This link joins the elbow to the first wrist joint of a small robot arm that pours milk at a coffee counter.
- Both ends enter sockets of 66 mm bore, 10 mm deep, whose mouths face each other 139.5 mm apart.
- In each socket a 3 mm pin at 0°, 6.8 mm inside the mouth, reaches in to 28.8 mm radius. Six radial M3 screws sit 5 mm inside the mouth, at 30° and every 60° on.
- Each joint is sealed by an O-ring of 1 mm cord between mouth and screws.
- A rubber band laps 3 mm over the link at each mouth and needs a 73.6 mm seat.
- Three wires up to 2.7 mm thick run inside.
- Peak bending is 70 N m. Under a working 20 N m, the tool flange, 268 mm from the link's middle, may move 0.1 mm.
- Stay within the neighbours' 76 mm diameter. 400 a year, splashed with milk.

Everything that this link mates with is round, so it is turned from thick 6061-T6 tube, then slotted, tapped and painted. The spigots, with their slots and threads, and the shoulder faces are masked and stay bare: the spigots have 0.045 mm of room all round, and a coat of paint is 0.05 mm or more.

The waist is 63 mm outside and 54 inside. At 70 N m it sees 70,000 / 11,300 = 6 MPa, so stiffness counts. At 20 N m the tube bends by 20,000 × 139.5 / (69,000 × 356,000) = 0.00011 rad, which moves the flange 0.03 mm.

The spigots are 65.91 mm across and stop 0.5 mm short of the socket floor, so the shoulder seats on the mouth. Their wall is 6 mm, which gives the M3 screws two diameters of thread. The O-ring's groove lies 1.8 mm from the shoulder, outboard of the screws. A slot 3.03 mm wide and 4.5 mm deep in each end slips over the pin and sets the angle.

Beyond each shoulder a land of 73.6 mm, 3.3 mm long, takes the band. From there the tube flares down to its waist.

CAD program (build123d, mm):

```python
"""Forearm tube."""

import math
from collections import namedtuple
from dataclasses import dataclass
from build123d import *

FOREARM = 256.5
FIT = 0.015
SEAM_FIT = 0.045
TIGHT = 0.006
LEAD = 0.5  # lead-in of bores and spigots
SEAM_GAP = 1
BAND_GROOVE = 1.2
BAND_STRETCH = 1
BAND_OVER, BAND_PLAY = 3, 0.3  # the band reaches past its socket, across the seam
SEAM_CORD = 1
GLAND_DEPTH = 0.8
GLAND_WIDTH = 1.4
SEAM_RING_Z = 1.8
SEAM_PIN_D = 3
SEAM_SLOT_H = 5
SEAM_SLOT_L = 7
LEAD_NOTCH = 7
TAIL_IN_SEAL = 3
CLIP_GROOVE = 1.3
CLIP_LAND = 1.3
POST_ROOM = 5
REAR_BEARING_TOP = 4
TUBE_STEP = 0.5
PIN_WAIST_D = 3
STAR_ROOM = 0.5


@dataclass(frozen=True)
class Module:
    """A joint module. Its z runs from the output to the cap, its x out of the side port, and they cross at its origin."""
    name: str
    r: float  # barrel
    front: float  # output end of the housing
    port: float  # end of the side port
    rim: float  # slanted cap seam, at the axis
    rise: float  # and how much higher it lies at the port
    top: float  # cap
    edge: float  # radius round the cap's top
    facets: tuple  # flats on the cap's edge
    posts: tuple  # standoff columns and cap screws
    post_r: float
    seat_r: float  # from here on: the port's socket
    seat_depth: float
    band_w: float
    seam_screw: tuple  # thread, length
    screws: int  # in each ring of screws
    cavity_r: float  # cable room in the port
    cavity_x: float
    gear: int  # strain wave size
    gear_r: float
    gear_flange: float
    gear_body_r: float
    gear_bolt_r: float
    gear_screw: int
    output_r: float
    output_bolt_r: float
    output_screw: tuple
    spline_r: float
    spline_w: float
    seal: tuple  # outside, width
    tail_seal: tuple  # bore, outside, width
    bearing: tuple  # number, bore, outside, width, inner ring's outside
    preload: tuple  # wave washer: waves, newtons
    slip: tuple  # the brake star's wave spring: thickness, newtons
    floor: float  # of the motor's room
    stator_r: float
    stack: float
    winding: float
    stator_bore_r: float
    magnet_bore_r: float
    deck: float
    tube_r: float
    tube_bore_r: float
    brake_at: float
    leads_at: float
    encoder_at: float
    phase_wire: float  # diameter
    motor: tuple  # N m, A, rpm
    torque: tuple  # continuous and peak, at the joint
    amps: float  # at the continuous torque

    slant = property(lambda m: math.degrees(math.atan2(m.rise, m.r)))
    seam = property(lambda m: Plane(Pos(0, 0, m.rim) * Rot(0, -m.slant, 0)))
    mouth = property(lambda m: Pos(m.port, 0, 0) * Rot(0, 90, 0))
    groove_r = property(lambda m: m.r - BAND_GROOVE)
    band_r = property(lambda m: m.groove_r - BAND_STRETCH)
    star_r = property(lambda m: m.pin_r - PIN_WAIST_D / 2 - STAR_ROOM)
    chamber_r = property(lambda m: m.post_r + POST_ROOM)
    gear_seat = property(lambda m: m.front + m.gear_flange + 0.5)
    output_z = property(lambda m: m.front - SEAM_GAP / 2)
    flange_z = property(lambda m: m.front - SEAM_GAP - m.seat_depth)
    flange_grip = property(lambda m: m.output_z - m.flange_z - m.output_screw[0] - 0.5)
    hub_r = property(lambda m: m.tail_seal[1] / 2 + 2)
    tail_r = property(lambda m: m.tail_seal[0] / 2)
    tail_end = property(lambda m: m.gear_seat - TAIL_IN_SEAL)
    tail_seal_z = property(lambda m: m.gear_seat - m.tail_seal[2])
    shaft_r = property(lambda m: m.bearing[1] / 2)
    journal_r = property(lambda m: m.shaft_r + TIGHT)
    nose_r = property(lambda m: m.shaft_r - 0.5)
    flat = property(lambda m: m.nose_r - 0.6)
    bearing_r = property(lambda m: m.bearing[2] / 2)
    front_bearing = property(lambda m: m.floor - m.bearing[3])
    rear_bearing = property(lambda m: m.deck + REAR_BEARING_TOP - m.bearing[3])
    web = property(lambda m: m.front_bearing - m.seal[1] - 1.5)
    gear_back = property(lambda m: m.web - 0.5)
    wave_z = property(lambda m: m.gear_back - m.spline_w)
    nose_end = property(lambda m: m.wave_z - CLIP_GROOVE - CLIP_LAND)
    case_ring_r = property(lambda m: m.gear_body_r - 3)
    stack_z = property(lambda m: m.floor + 1 + m.winding)
    pin_r = property(lambda m: m.stator_r + 1)
    riser_r = property(lambda m: m.pin_r + 0.5 + LEAD_NOTCH / 2)
    board_r = property(lambda m: m.chamber_r - 0.5)
    board_flat = property(lambda m: m.cavity_x - 1.5)
    ring_seat_r = property(lambda m: m.tube_r - TUBE_STEP)
    tie_r = property(lambda m: m.ring_seat_r + 5.5)
    spider_hub = property(lambda m: m.tie_r + 4.5)
    incremental_x = property(lambda m: -m.nose_r - 4.5)
    reader_r = property(lambda m: m.ring_seat_r + 6)


SMALL = Module(
    "Small", r=38, front=-42.5, port=59, rim=36.5, rise=6.5, top=57, edge=4, facets=(110, 250), posts=(60, 180, 300), post_r=30,
    seat_r=33, seat_depth=10, band_w=13, seam_screw=(3, 10), screws=6, cavity_r=27, cavity_x=30,
    gear=14, gear_r=35, gear_flange=10, gear_body_r=27, gear_bolt_r=31, gear_screw=12, output_r=22.5, output_bolt_r=17, output_screw=(3, 12),
    spline_r=18, spline_w=6, seal=(23, 3), tail_seal=(14, 20, 3), bearing=(6803, 17, 26, 5, 19.9), preload=(3, 70), slip=(0.25, 45),
    floor=-9, stator_r=25, stack=8, winding=4, stator_bore_r=17.5, magnet_bore_r=13, deck=9, tube_r=5.5, tube_bore_r=4,
    brake_at=120, leads_at=240, encoder_at=150, phase_wire=1.4, motor=(0.25, 3.4, 5000), torque=(10, 36), amps=2.1)
Tube = namedtuple("Tube", "ends length r bore_r flare blend")
FORE_END = 58
FORE_TUBE = Tube((SMALL, SMALL), length=FOREARM - FORE_END - SMALL.port, r=31.5, bore_r=27, flare=38, blend=10)
Arc = namedtuple("Arc", "r z radius")  # in an outline: an arc from the corner before; a positive radius turns clockwise


def corners(outline):
    """The outline with each corner (r, z, chamfer) replaced by the two ends of its chamfer."""
    out = []
    for i, p in enumerate(outline):
        if len(p) == 2 or isinstance(p, Arc):
            out.append(p)
            continue
        for q in (outline[i - 1], outline[(i + 1) % len(outline)]):
            share = p[2] / math.dist(p[:2], q[:2])
            out.append((p[0] + (q[0] - p[0]) * share, p[1] + (q[1] - p[1]) * share))
    return out


def section(outline, plane=Plane.XZ):
    """A closed sketch through the corners of an outline."""
    points = corners(outline)
    with BuildSketch(plane) as sketch:
        with BuildLine():
            for a, b in zip(points, points[1:] + points[:1]):
                RadiusArc(a[:2], b[:2], b.radius) if isinstance(b, Arc) else Line(a[:2], b[:2])
        make_face()
    return sketch.sketch


def ring(inner, outer, low, high):
    return section([(inner, low), (outer, low), (outer, high), (inner, high)])


def screw_angles(m):
    return [(k + 0.5) * 360 / m.screws for k in range(m.screws)]


def radial(r, angles, z):
    """Places on a cylinder, each with its z pointing outward."""
    return [Rot(0, 0, a) * Pos(r, 0, z) * Rot(0, 90, 0) for a in angles]


def gland(r, z, cord):
    """Root radius and both flanks of the groove for an O-ring that seals in a bore of radius r."""
    return r - GLAND_DEPTH * cord, z - GLAND_WIDTH * cord / 2, z + GLAND_WIDTH * cord / 2


def cut_grooves(grooves):
    for root, low, high in grooves:
        revolve(ring(root, root + 2, low, high), Axis.Z, mode=Mode.SUBTRACT)


def cut_seam_slot(m, floor):
    """The slot in a spigot that finds the socket's pin; floor lies on the socket's floor and looks into the spigot."""
    with BuildSketch(Plane(floor)) as slot:
        with Locations((m.seat_r, 0)):
            SlotCenterToCenter(2 * SEAM_SLOT_L, SEAM_PIN_D + 2 * FIT)
    extrude(slot.sketch, amount=SEAM_SLOT_H, mode=Mode.SUBTRACT)


def tube_end(t, m):
    """From the bore round the spigot to the shoulder, and down the flare to the waist; z = 0 is the shoulder."""
    spigot, land, slope = m.seat_depth - 0.5, BAND_OVER + BAND_PLAY, math.radians(t.flare)
    knee = t.r + t.blend * (1 - math.cos(slope))
    cone = land + (m.groove_r - knee) / math.tan(slope)
    return [(t.bore_r, -spigot, LEAD), (m.seat_r - SEAM_FIT, -spigot, LEAD), (m.seat_r - SEAM_FIT, 0), (m.groove_r, 0), (m.groove_r, land), (knee, cone),
            (t.r, cone + t.blend * math.sin(slope))]


def arm_tube_outline(t):
    near, far = tube_end(t, t.ends[0]), [(r, t.length - z, *lead) for r, z, *lead in tube_end(t, t.ends[1])[::-1]]
    return [*near[:-1], Arc(*near[-1], t.blend), far[0], Arc(*far[1], t.blend), *far[2:]]


def arm_tube_taps(t):
    """Thread, depth and places of the screw ring in each spigot."""
    heights = (-t.ends[0].seat_depth / 2, t.length + t.ends[1].seat_depth / 2)
    return [(m.seam_screw[0], m.seat_r - t.bore_r, radial(m.seat_r, screw_angles(m), z)) for m, z in zip(t.ends, heights)]


def arm_tube_rings(t):
    """Radius, height and cord of the O-ring on each spigot."""
    return [(m.seat_r, z, SEAM_CORD) for m, z in zip(t.ends, (-SEAM_RING_Z, t.length + SEAM_RING_Z))]


t = FORE_TUBE

near, far = t.ends
with BuildPart() as part:
    revolve(section(arm_tube_outline(t)), Axis.Z)
    cut_grooves(gland(*seal) for seal in arm_tube_rings(t))
    cut_seam_slot(near, Pos(0, 0, -near.seat_depth))
    cut_seam_slot(far, Pos(0, 0, t.length + far.seat_depth) * Rot(180, 0, 0))
    for d, depth, holes in arm_tube_taps(t):
        with Locations(*holes):
            Hole(d / 2, depth + 1)

result = part.part
```
